- Outer half of the right track's frame, closing an inner half at the track's middle plane. 100,000 a year.
- Coordinates: forward of the drive axis, height above the floor; depth outboard from the middle plane.
- Bears five 3 mm axles at (10, 76.5), (31, 81), (66.5, 64.5), (87.5, 30.5) and (45, 14), whose wheel hubs start at depth 6.1.
- Bears a drive journal at (0, 33), 14.07 across at the plane and 14.19 at depth 5.8.
- The inner half has 5.8 sockets at (17, 67.5), (66, 38) and (40, 27), with floors 4 inboard of the plane. Screws of 2.6 x 10 come through them, heads 6.2 inboard.
- Pegs at (49, 67) and (45.4, 45) end at depth 4, 5.5 across, each with a pilot for a 2.6 screw with a 4.9 head, 2.1 high.
- The drive wheel's notched rim, radius 29, needs a screen on its forward side, at depths 6.5 to 10.5.
- Floor load on the track: 57 N.

Two sets of screws meet in this half, and they shape it. Three bosses, 8 long, cross the middle plane and stand on the floors of the inner half's sockets. Their pilots are 8.6 deep, so a 10 mm screw with its head 6.2 inboard bites over 7.8. At the pegs, 5.6 holes in short collars locate the tips, and the outer screws clamp the 1.8 floor against them. A ring 2.2 high surrounds each of those heads, so none stands proud.

The rest is an ABS moulding 5.8 deep, open at the middle plane, with 1.3 ribs. This leaves the hubs 0.3 of end play. Axle bores are 3.3 at their narrowest. The journal's bore widens outward from 14.27 to 14.39, so the play stays at 0.2 and the core pin draws. A curved wall out to depth 15 screens the drive wheel's notches.

CAD program (FreeCAD, mm):

```python
"""Right frame cover."""

import math
import FreeCAD as App
import Part
from FreeCAD import Vector

WALL = 1.8
DRAFT, FINE_DRAFT = 1.0, 0.6            # shells; ribs, bores and treads
RIB = 1.3
LEAD_IN, INSIDE_R = 0.4, 0.7
SCREW_PILOT = 1.9
SCREW_HOLE = 2.9
PILOT_DEEP = 8.6
SLIP = 0.1                                                          # on the diameter of a peg or pilot that only locates
BELT_T = 2.5
CLEAT_H = 2.5
BELT_TIGHT = 1                          # the belt is 1.6% short, about 11 N of tension; drawn unstretched, this far into the wheels
DRIVE_R = 29
FRONT_R = 26.5
SMALL_R = 10
UNDER_WHEEL = BELT_T + CLEAT_H - BELT_TIGHT
AXIS_Z = UNDER_WHEEL + DRIVE_R
DRIVE_AT = (0, AXIS_Z)
ROLLER_AT = (10, 76.5)
TOP_AT = (31, 81)
SLOPE_AT = (66.5, 64.5)
FRONT_AT = (87.5, UNDER_WHEEL + FRONT_R)
ROAD_AT = (45, UNDER_WHEEL + SMALL_R)   # road wheel
END_PLAY = 0.3
FRAME_HALF = 5.8
HUB_FROM = FRAME_HALF + END_PLAY
AXLE_BORE = 3.3
HUB_D = 6.4
DRIVE_HUB_D, JOURNAL_D, JOURNAL_PLAY = 17.6, 14.2, 0.2                      # the bores follow the journal's draft
IDLERS = {"carrier": ROLLER_AT, "top": TOP_AT, "slope": SLOPE_AT, "front": FRONT_AT, "road": ROAD_AT}
FRAME_SCREWS = [(17, 67.5), (66, 38), (40, 27)]
FRAME_NOSE_R, FRAME_CORNER_R, FRAME_ROLLER_R = 13, 7.5, 4.6                 # outline
GUARD_R, GUARD_TO, GUARD_ARC = 32.2, 15, (-30, 85)
BOSS_D, COLLAR_H = 5.6, 2
ARM_TOP = (49, 67)
PEGS = [ARM_TOP, (45.4, 45)]
PEG_END_D = 5.5                                                             # in frame and cover


def lean(height, angle=DRAFT):
    return abs(height) * math.tan(math.radians(angle))


def polar(centre, radius, angle):
    return (centre[0] + radius * math.cos(math.radians(angle)), centre[1] + radius * math.sin(math.radians(angle)))


def bearing(a, b):
    return math.degrees(math.atan2(b[1] - a[1], b[0] - a[0]))


def disc(at, d, z0, z1, angle=DRAFT):
    """A round boss from z0 up or down to z1, narrowing by the draft; a negative angle widens it."""
    return Part.makeCone(d / 2, d / 2 - lean(z1 - z0, angle), abs(z1 - z0), Vector(*at, z0), Vector(0, 0, z1 - z0))


def strip(a, b, z0, z1, width=RIB):
    """A rib from a to b, hanging from z0 down to z1; its sides and ends lean inward."""
    length, inset = math.dist(a, b), lean(z1 - z0, FINE_DRAFT)
    rib = Part.makeWedge(0, 0, -width / 2, -width / 2 + inset, inset,
                         length, z0 - z1, width / 2, width / 2 - inset, length - inset)
    turn = App.Rotation(Vector(0, 0, 1), bearing(a, b)) * App.Rotation(Vector(1, 0, 0), -90)
    rib.Placement = App.Placement(Vector(*a, z0), turn)
    return rib


def turned(profile, at=(0, 0)):
    """A body of revolution about an upright axis from (radius, z) corners."""
    points = [Vector(r, 0, z) for r, z in profile]
    face = Part.Face(Part.makePolygon(points + points[:1]))
    return face.revolve(Vector(0, 0, 0), Vector(0, 0, 1), 360).translated(Vector(*at, 0))


def pilot(d, mouth, floor, at=(0, 0)):
    """A cored hole with a lead-in and draft; d is its size at the floor."""
    way = math.copysign(LEAD_IN, floor - mouth)
    wide = d / 2 + lean(floor - mouth - way, FINE_DRAFT)
    return turned([(0, mouth), (wide + LEAD_IN, mouth), (wide, mouth + way), (d / 2, floor), (0, floor)], at)


def wrap(circles):
    """Arcs (centre, radius, from, to) of a band drawn clockwise round the circles."""
    normals = []
    for (a, ra), (b, rb) in zip(circles, circles[1:] + circles[:1]):
        normals.append(bearing(a, b) + math.degrees(math.acos((ra - rb) / math.dist(a, b))))
    return [(c, r, normals[k - 1], normals[k - 1] - (normals[k - 1] - normals[k]) % 360) for k, (c, r) in enumerate(circles)]


def band(arcs, z, out=0):
    """The outline of the arcs and their tangents at z, grown by out."""
    edges = []
    for (c, r, a0, a1), (c2, r2, b0, _) in zip(arcs, arcs[1:] + arcs[:1]):
        start, middle, end = [Vector(*polar(c, r + out, a), z) for a in (a0, (a0 + a1) / 2, a1)]
        edges.append(Part.Arc(start, middle, end).toShape())
        edges.append(Part.LineSegment(end, Vector(*polar(c2, r2 + out, b0), z)).toShape())
    return Part.Wire(edges)


def prism(arcs, z0, z1, out=0):
    """The band at z0, drawn up or down to z1; its sides lean inward by the draft."""
    return Part.makeLoft([band(arcs, z0, out), band(arcs, z1, out - lean(z1 - z0))], True, True)


def dished(arcs, z0, z1, out=0):
    """A drafted hollow whose floor, at z1, has rounded edges."""
    hollow = prism(arcs, z0, z1, out)
    return hollow.makeFillet(INSIDE_R, [e for e in hollow.Edges if abs(e.CenterOfMass.z - z1) < 1e-3])


def journal(z):
    """The journal's radius at z outboard of the track's middle plane."""
    return JOURNAL_D / 2 - lean(HUB_FROM - z, FINE_DRAFT)


def frame_arcs():
    return wrap([(DRIVE_AT, FRAME_NOSE_R), *((at, FRAME_ROLLER_R if at == ROLLER_AT else FRAME_CORNER_R) for at in IDLERS.values())])


def wheel_guard():
    """An upright arc round the drive wheel, drafted on its sides and ends."""
    height, (start, size) = GUARD_TO - FRAME_HALF, GUARD_ARC
    ring = disc(DRIVE_AT, 2 * (GUARD_R + WALL), FRAME_HALF, GUARD_TO)
    ring = ring.cut(disc(DRIVE_AT, 2 * GUARD_R, FRAME_HALF, GUARD_TO, -DRAFT))
    corners = [DRIVE_AT, polar(DRIVE_AT, 2 * GUARD_R, start), polar(DRIVE_AT, 2 * GUARD_R, start + size), DRIVE_AT]
    sector = Part.Face(Part.makePolygon([Vector(*p, FRAME_HALF) for p in corners]))
    # Leaning the sector along its middle drafts both ends
    shift = polar((0, 0), lean(height) / math.sin(math.radians(size / 2)), start + size / 2)
    return ring.common(sector.extrude(Vector(*shift, height)))


def frame_shell():
    """What frame and cover share: a ribbed dish with the bearings and the guard round the drive wheel."""
    floor, axles = FRAME_HALF - WALL, list(IDLERS.values())
    shell = prism(frame_arcs(), 0, FRAME_HALF)
    shell = shell.cut(dished(frame_arcs(), 0, floor, -WALL))
    shell = shell.fuse(wheel_guard()).removeSplitter()
    # Bearings and ribs
    shell = shell.fuse([disc(at, HUB_D + 0.4, floor, 0) for at in axles]).removeSplitter()
    shell = shell.fuse(disc(DRIVE_AT, DRIVE_HUB_D, floor, 0)).removeSplitter()
    for a, b in ((DRIVE_AT, SLOPE_AT), (DRIVE_AT, ROAD_AT), (ROAD_AT, FRONT_AT), (TOP_AT, (TOP_AT[0], 21))):
        shell = shell.fuse(strip(a, b, floor, 1)).removeSplitter()
    return shell.cut([pilot(AXLE_BORE, FRAME_HALF, 0, at) for at in axles])


def journal_bore(outboard):
    """The drive wheel's bearing: one taper through cover and frame, with even play. outboard: 1 where z runs outboard, as in this half, -1 where it runs inboard."""
    mouth, end = (FRAME_HALF, 0) if outboard > 0 else (0, FRAME_HALF)
    return pilot(2 * journal(outboard * end) + JOURNAL_PLAY, mouth, end, DRIVE_AT)


def make_right_frame_cover():
    # The outer half of the track frame
    floor = FRAME_HALF - WALL
    cover = frame_shell()
    cover = cover.cut(journal_bore(1))
    cover = cover.fuse([disc(at, BOSS_D + 0.1, floor, -floor, FINE_DRAFT) for at in FRAME_SCREWS]).removeSplitter()
    cover = cover.cut([pilot(SCREW_PILOT, -floor, PILOT_DEEP - floor, at) for at in FRAME_SCREWS])
    cover = cover.fuse([disc(at, BOSS_D + 2.8, floor, floor - COLLAR_H) for at in PEGS]).removeSplitter()
    cover = cover.cut([pilot(PEG_END_D + SLIP, floor - COLLAR_H, floor, at) for at in PEGS])
    for at in PEGS:
        collar = disc(at, BOSS_D + 3.6, FRAME_HALF, FRAME_HALF + 2.2)
        collar = collar.cut(disc(at, BOSS_D + 1, FRAME_HALF, FRAME_HALF + 2.2, -DRAFT))
        cover = cover.fuse(collar).removeSplitter()
    cover = cover.cut([Part.makeCylinder(SCREW_HOLE / 2, WALL, Vector(*at, floor)) for at in PEGS])
    return cover.removeSplitter()


result = make_right_frame_cover()
Part.show(result)
```
